- Closes the radial hole through which rollers are fed into a one-piece bearing ring, and completes the raceway there.
- All distances are from the bearing's axis. The hole is 8.5 mm wide from the ring's bore at 43 mm out to a shoulder at 53.2 mm, then 10.2 mm wide to the outside at 55 mm.
- Nothing may stand out past 55 mm, since the ring fits a housing there.
- Rollers of 6 mm pass on a radius of 42.5 mm in a 90 degree groove, slanted alternately. Each presses with up to 1.1 kN.
- A 3 mm dowel, parallel to the bearing's axis, crosses the hole at 50 mm and locks the plug.
- It must be turned to the right angle when fitted and pulled out for service, from outside only.
- It runs in grease; 10,000 a year.

Since rollers run over the plug, it is 100Cr6 like a bearing race, turned from bar and hardened right through. The shank is ground to its ring's hole with 0.005 mm of play.

A 10 mm head, 1.5 mm thick, stops on the shoulder and fixes the depth. Its flat face ends 0.3 mm under the ring's round outside in the middle and 0.1 mm under it at the edge, clear of the housing.

The groove follows the raceway's arc, with a 1 mm relief at its bottom. It is ground with the plug pinned in the ring, so the two flanks meet without a step. From then on plug and ring stay a pair. The plug also goes in half a turn round, though, and a groove 0.01 mm off the hole's middle then leaves steps of 0.014 mm. So a dot, 1 mm wide and 0.2 mm deep, is milled in the head before hardening, 3 mm from its middle on one side of the slot. For grinding and at every fitting after it, the dot faces the end of the ring that has the shaft seal's seat, so the ring needs no dot of its own.

A slot 1 mm wide and 0.6 mm deep runs across the head in line with the groove, so a blade can turn the plug to its angle. An M2.5 thread in the middle takes a screw to draw it. The thread runs down into the 3 mm cross hole for the dowel.

CAD program (build123d, mm):

```python
"""Filling plug. Lies along X, with its origin at the centre of the raceway. It is ground pinned in its ring, so its groove is flush and carries the rollers."""

from math import sqrt
from build123d import *

BODY_D = 110  # the ring's outside, h7, which fits the housing
EDGE = 0.3
PILOT_PLAY = 0.005  # of the ground shank in its ring's hole, paired by size
OUTER_BORE = 86
RACE_D = 85
ROLLER_D = 6
ROLLER_PLAY = 0.01  # graded rollers take this up to a light preload
RACE_DEPTH = (ROLLER_D + ROLLER_PLAY) / sqrt(2)  # from the pitch circle to the point of a groove
RELIEF_W, RELIEF_DEPTH = 1, 4.3  # grinding relief and grease channel
PLUG_D = 8.5
PLUG_HEAD_D = 10
PLUG_HEAD_H = 1.5
PLUG_SUNK = 0.3
PLUG_SEAT = BODY_D / 2 - PLUG_SUNK - PLUG_HEAD_H  # from the axis to the shoulder that the head stops on
PLUG_SLOT_W, PLUG_SLOT_DEPTH, PULLER_D = 1, 0.6, 2.5  # a blade clocks the plug, and an M2.5 screw holds and draws it
DOT_D, DOT_DEPTH, DOT_OFFSET = 1, 0.2, 3  # faces the ring's seal end, so that the plug goes back the way it was ground
PIN_D = 3
PIN_PCD = 100
HANGING = (Align.CENTER, Align.CENTER, Align.MAX)


def half_section(corners):
    """A sketch in the XZ plane from (radius, height) corners."""
    with BuildSketch(Plane.XZ) as sketch:
        with BuildLine():
            Polyline(*corners, close=True)
        make_face()
    return sketch.sketch


def raceway(side, land_d, z):
    """Corners of a 90 degree groove, from below upward; side is 1 in the outer ring and -1 in the inner."""
    pitch = RACE_D / 2
    mouth = RACE_DEPTH - abs(land_d / 2 - pitch)
    lower = [(land_d / 2, -mouth), (pitch + side * (RACE_DEPTH - RELIEF_W / 2), -RELIEF_W / 2), (pitch + side * RELIEF_DEPTH, -RELIEF_W / 2)]
    return [(r, z + h) for r, h in lower] + [(r, z - h) for r, h in reversed(lower)]


with BuildPart() as plug:
    with BuildSketch(Plane.YZ.offset(PLUG_SEAT)):
        Circle((PLUG_D - PILOT_PLAY) / 2)
    extrude(amount=OUTER_BORE / 2 - PLUG_SEAT)
    with BuildSketch(Plane.YZ.offset(PLUG_SEAT)):
        Circle(PLUG_HEAD_D / 2)
    extrude(amount=PLUG_HEAD_H)
    ends = plug.faces().filter_by(Axis.X).sort_by(Axis.X)
    chamfer(ends[0].edges() + ends[-1].edges(), EDGE)
    revolve(half_section(raceway(1, RACE_D, 0)), Axis.Z, mode=Mode.SUBTRACT)
    with Locations((PIN_PCD / 2, 0, 0)):
        Hole(PIN_D / 2)
    with Locations(Plane.YZ.offset(PLUG_SEAT + PLUG_HEAD_H)):
        Box(2 * PLUG_HEAD_D, PLUG_SLOT_W, PLUG_SLOT_DEPTH, align=HANGING, mode=Mode.SUBTRACT)
        Hole(PULLER_D / 2, PLUG_SEAT + PLUG_HEAD_H - PIN_PCD / 2)
        with Locations((0, DOT_OFFSET, 0)):
            Hole(DOT_D / 2, DOT_DEPTH)

result = plug.part
```
